- The shield closes the motor of a robot joint, centres the shaft's rear bearing and guides the brake pin.
- Datum: the housing's shoulder that it lies on; z points away from the motor, and 0° toward the side port.
- Housing bore: 110 mm; four M3 at radius 48 mm, at 65, 165, 235 and 295°.
- Motor windings end at z -1.
- Bearing: 37 x 7 mm, from z 0. A 28.8 mm hub turns in the opening behind it, and the brake's wider parts start at z 9.5.
- Brake pin: 3.9 mm shank at radius 42 mm, 140°. A star arm strikes its raised head sideways with about 700 N, at z 12.9; the shank then reaches down to z 1.
- Three M3 standoffs with 6 mm studs at radius 49 mm, at 45, 205 and 315°.
- Motor leads and a wire bundle, under 4 mm each, pass at 0°. The next link's hub ends 52.7 mm from the axis on that side.
- Number needed: 9,000 a year.

The bearing must run true to the housing, so bearing bore and rim are turned together in 6061-T6. They measure 37.02 and 109.98 mm.

The thickness follows from the bearing: 7 mm for its width and 1.5 mm for a lip behind it, 8.5 mm in all. The lip's 34 mm opening clears the turning hub by 2.6 mm all round. The top stays 1 mm below the brake's wider parts.

The same 8.5 mm gives the brake pin a long guide. Its 4 mm hole goes right through. The blow lands 4.4 mm above the plate and tips the pin, which has 7.5 mm of its shank in the hole, so it presses hardest at the hole's mouth: about 180 MPa, where 6061-T6 yields at about 275 MPa.

On the port side a 16 mm wide notch lets the wires past. It starts 26.5 mm from the axis and leaves 8 mm of metal round the bearing. A flat at 50.7 mm clears the next link's hub by 2 mm. The standoffs screw into the plate itself, as it lies on the housing's shoulder there and leaves no room for nuts.

CAD program (FreeCAD, mm):

```python
"""Large end shield. z = 0 is the height of the side port's axis; the brief's datum, the housing's shoulder, lies at z = -5.65."""

import math
import FreeCAD as App
import Part
from FreeCAD import Vector

RECESS = 5.5  # a port's recess, which pilots the neighbour's flange
CENTRE_PLAY = 0.02
LEAD_IN = 0.4
PRELOAD_GAP = 1  # working height of the wave washers
PIN_D = 4
BRAKE_ANGLE = 140
CLEAR = {2: 2.4, 2.5: 2.9, 3: 3.4, 4: 4.5, 5: 5.5, 6: 6.6, 8: 9}

d, port, seam, room, m = 116, 65.2, 70.65, 110, 4
post_r = 49
posts = (45, 205, 315)
gear_l = 30.5
bearing_d, bearing_w = 37, 7
seal_w = 4
stack, winding, stator_bore = 20, 4, 55
shield_r = 48
shield_screws = (65, 165, 235, 295)
pin_r = 42

r = d / 2
step = port + seam
flange_face = -seam - RECESS
ring_face = flange_face + 5
seat = ring_face + gear_l
hub_floor = ring_face - bearing_w - PRELOAD_GAP
hub_end = hub_floor - m
motor_floor = seat + seal_w + 1
stack_z = motor_floor + 1 + winding
shield_z = stack_z + stack + winding + 1
deck = shield_z + bearing_w + 1.5
board_r = room / 2 - 0.5
flat = min(step + hub_end - 2, board_r - 1)  # clears the hub of the next joint


def polar(r, angle, z=0.0):
    return Vector(r * math.cos(math.radians(angle)), r * math.sin(math.radians(angle)), z)


def chamfered(points):
    """The corners of an outline; a third number on a corner is its chamfer."""
    out = []
    for before, p, after in zip(points[-1:] + points[:-1], points, points[1:] + points[:1]):
        if len(p) == 2:
            out.append(p)
        else:
            out += [tuple(p[i] + (q[i] - p[i]) * p[2] / math.dist(p[:2], q[:2]) for i in (0, 1)) for q in (before, after)]
    return out


def outline(points):
    corners = [Vector(x, 0, z) for x, z in chamfered(points)]
    return Part.Face(Part.makePolygon(corners + corners[:1]))


def drill(part, places, d, depth):
    """Holes in the part being built, down each place's z."""
    return part.cut([Part.makeCylinder(d / 2, depth, p, Vector(0, 0, -1)) for p in places])


def end_shield_section():
    edge, lip, bore = (room - CENTRE_PLAY) / 2, bearing_d / 2 - 1.5, (bearing_d + CENTRE_PLAY) / 2
    return [(bore, shield_z, LEAD_IN), (edge, shield_z, LEAD_IN), (edge, deck, LEAD_IN), (lip, deck),
            (lip, shield_z + bearing_w), (bore, shield_z + bearing_w)]


def shield_notch():
    """The way of the motor leads and the joint's wires past the end shield."""
    notch = Part.makeBox(r, 16, 2 * r, Vector(stator_bore / 2 - 1, -8, -r))
    notch = notch.makeFillet(4, [e for e in notch.Edges if e.BoundBox.ZLength > r])
    return notch.fuse(Part.makeBox(r, r, 2 * r, Vector(flat, -r / 2, -r)))


shield = outline(end_shield_section()).revolve(Vector(0, 0, 0), Vector(0, 0, 1), 360)
shield = shield.cut(shield_notch())
shield = drill(shield, [polar(shield_r, a, deck) for a in shield_screws], CLEAR[3], r)
shield = drill(shield, [polar(post_r, a, deck) for a in posts], 3, r)
shield = drill(shield, [polar(pin_r, BRAKE_ANGLE, deck)], PIN_D, r)

result = shield.removeSplitter()
Part.show(result)
```
